Distances are from the ball plane of the bearing, outward.

- Guards a rubber lip seal from stones and stalks, and clamps the lip's carrier washer in place. Fitted once, never removed.
- The washer is 54.8 mm in diameter; its outer face is at 7.25 and may be pressed only outside 52.4 mm.
- The outer ring surrounds it: bore 55 mm, with an undercut of 55.7 mm from 7.6 to 8.3. The ring ends at 9.0.
- The inner ring, 40.3 mm across, turns through the middle, and grease must get out there.
- The lip bends out to about 8.3.
- A locking collar, 44 mm across, turns at 10.8.
- Rain and dust, -15 to +80 °C; 100,000 a year.

One piece of 0.4 mm sheet does both jobs. Its outer part is a trough that lies flat on the washer between about 53.3 and 54.2 mm across and presses it down. From there the sheet steps up to a raised face with its inside at 8.5, over the lip. The outside is then at 8.9, just below the end of the ring and 1.9 mm from the turning collar.

The 42.4 mm bore leaves a gap of about 1 mm round the inner ring, enough for spent grease and too narrow for stones.

The rim is drawn upright, and after fitting it is rolled into a curl of 0.75 mm radius that swells into the undercut, 0.35 mm behind the 55 mm bore. That needs soft steel, so it is DC01, blanked, drawn, trimmed and pierced. The steps are shallow with 0.9 mm radii so the sheet does not tear. Zinc plating protects it from rain.

CAD program (build123d, mm):

```python
"""Shield. Its rim is rolled into the undercut of the outer ring after fitting."""

from build123d import *

SEAT_Z = 6.85
UNDERCUT_D = 55.7
SHEET_T = 0.4
SHIELD_BORE, FACE_D, FACE_Z, TROUGH_D, STEP_R, CURL_R = 42.4, 50, 8.5, 52.6, 0.9, 0.75
TROUGH_Z = SEAT_Z + SHEET_T  # the shield clamps the washer on the floor of the seat

mid, curl = SHEET_T / 2, CURL_R - SHEET_T / 2
rim = (UNDERCUT_D / 2 - CURL_R, TROUGH_Z + mid)
with BuildPart() as shield:
    with BuildSketch(Plane.XZ):
        with BuildLine():
            FilletPolyline((SHIELD_BORE / 2, FACE_Z + mid), (FACE_D / 2, FACE_Z + mid), (TROUGH_D / 2, TROUGH_Z + mid), rim, radius=STEP_R)
            JernArc(rim, (1, 0), curl, 180)
        trace(line_width=SHEET_T)
    revolve(axis=Axis.Z)

result = shield.part
```
